This is the plate under the batteries of an 8 kg survey drone. It bridges two upright side plates, 3 mm thick, whose inner faces are 180 mm apart. Cross plates close it at y = 250 in front and y = 401 behind (y aft from the nose, x from the centreline). A third, 6 mm thick, stands on it at y = 374.

Two packs, together 2.9 kg, cover 168 x 110 mm centred on y = 307, over a 2 mm foam mat. Two 20 mm straps at x = ±72 go round packs and plate. Gusts reach 4 g. When the aircraft lands on its back, 9 kg with its payload, it is braked with 4.2 kN, and the straps pull on the plate until the packs have moved 3 mm.

A release bracket hangs underneath on two M3 screws at x = -39 and 21, y = 286, put in from above. Nothing may stand up into the mat. Two parachute bands at x = ±45 swing through behind y = 377 and need 20 mm of width.

Damp is likely. 200 needed each year.

At 4 g the packs press with 2.9 · 9.81 · 4 = 114 N. If only the side plates carried that, the bending at mid-span would be 114 · 180 / 8 = 2.6 N m, and a 3 mm plate 151 mm deep sees about 11 MPa. That's easy for birch plywood along its face grain, where it stands about 65 MPa, but across the grain a three-ply sheet stands only about 10. So the face grain must run from side to side. The bonded front and rear edges help further.

A landing on the back is harder. If the straps alone braked the packs, they would pull with 4200 · 2.9 / 9 = 1350 N, 18 mm from the side plates. If only these held the plate, it would be bent with 675 · 0.018 = 12 N m, and see 64 MPa where the notches leave 127 mm of its depth. That is the limit, but the straps pull close beside the front cross plate and the 6 mm one, which are bonded to the floor and take most of it, and after 3 mm the packs are caught. So 3 mm is enough.

Two 20 mm tabs on each side, at y = 290 and 340, go through slots in the side plates. They locate the floor and carry it if a glue joint opens.

The rear strap slots are 22 x 4.5 mm. The front ones are notches in the front edge, 22 mm wide and 2 mm deep, which the front cross plate closes; a 1.5 mm strap just passes. All lie just outside the packs' front and rear faces, so the straps pull straight down. Two rounded notches, 20 mm wide, run in from the rear edge to y = 377 for the parachute bands.

The outline is laser-cut. The two screw holes are then drilled and countersunk, so the heads lie flush under the mat. Varnish keeps out water, with the glued edges and the strip under the 6 mm cross plate left bare.

CAD program (CadQuery, mm):

```python
"""Battery floor."""

import cadquery as cq

PLY, THICK_PLY = 3, 6  # birch plywood of the frame
SUNK_HEAD = 6.72  # ISO 10642 M3
STUD_X = 45
KEEL_X = 91.5
BAY_HALF = KEEL_X - PLY / 2
BATTERY_FRAME_Y = 248.5
BATTERY_STOP_Y = 374
BAY_FRONT_Y = 402.5
TAB = 20
BATTERY_FLOOR_TABS = (290, 340)
LATCH_Y = 286
BRACKET_FROM = -32
BRACKET_TO = 28
BRACKET_EAR = 7
RISER_ROOM = 20
BRACKET_SCREWS = [(BRACKET_FROM - BRACKET_EAR, 0), (BRACKET_TO - BRACKET_EAR, 0)]
PACK_W = 55
PACK_Y = 307
STRAP_X = 72
STRAP_W = 20


def keel_tabs(places):
    """Tabs on both sides of a plate, for the slots of the side plates: (place, length) of each."""
    tabs = cq.Workplane("XY")
    for place, length in places:
        tabs = tabs.union(
            cq.Workplane("XY")
            .pushPoints([(KEEL_X, place), (-KEEL_X, place)])
            .rect(PLY, length)
            .extrude(PLY / 2, both=True)
        )
    return tabs


def riser_notches(place, length):
    """Room for the parachute's bands, which swing aft without touching the plate."""
    return (
        cq.Workplane("XY")
        .pushPoints([(STUD_X, place), (-STUD_X, place)])
        .rect(RISER_ROOM, length)
        .extrude(PLY / 2, both=True)
        .edges("|Z")
        .fillet(4)
    )


front, rear = BATTERY_FRAME_Y + PLY / 2, BAY_FRONT_Y - PLY / 2

strap_slots = (
    cq.Workplane("XY", origin=(0, PACK_Y, 0))
    .rarray(2 * STRAP_X, 2 * PACK_W + PLY + 1.5, 2, 2)
    .rect(STRAP_W + 2, PLY + 1.5)
    .extrude(PLY / 2, both=True)
)

floor = (
    cq.Workplane("XY")
    .box(2 * BAY_HALF, rear - front, PLY, centered=(True, False, True))
    .translate((0, front, 0))
    .union(keel_tabs([(y, TAB) for y in BATTERY_FLOOR_TABS]))
    .cut(strap_slots)
    .cut(riser_notches(rear, 2 * (rear - BATTERY_STOP_Y) - THICK_PLY))
    .faces(">Z")
    .workplane(origin=(0, LATCH_Y, PLY / 2))
    .pushPoints(BRACKET_SCREWS)  # the heads lie flush under the mat
    .cskHole(2 * 1.7, SUNK_HEAD, 90)
)

result = floor
```
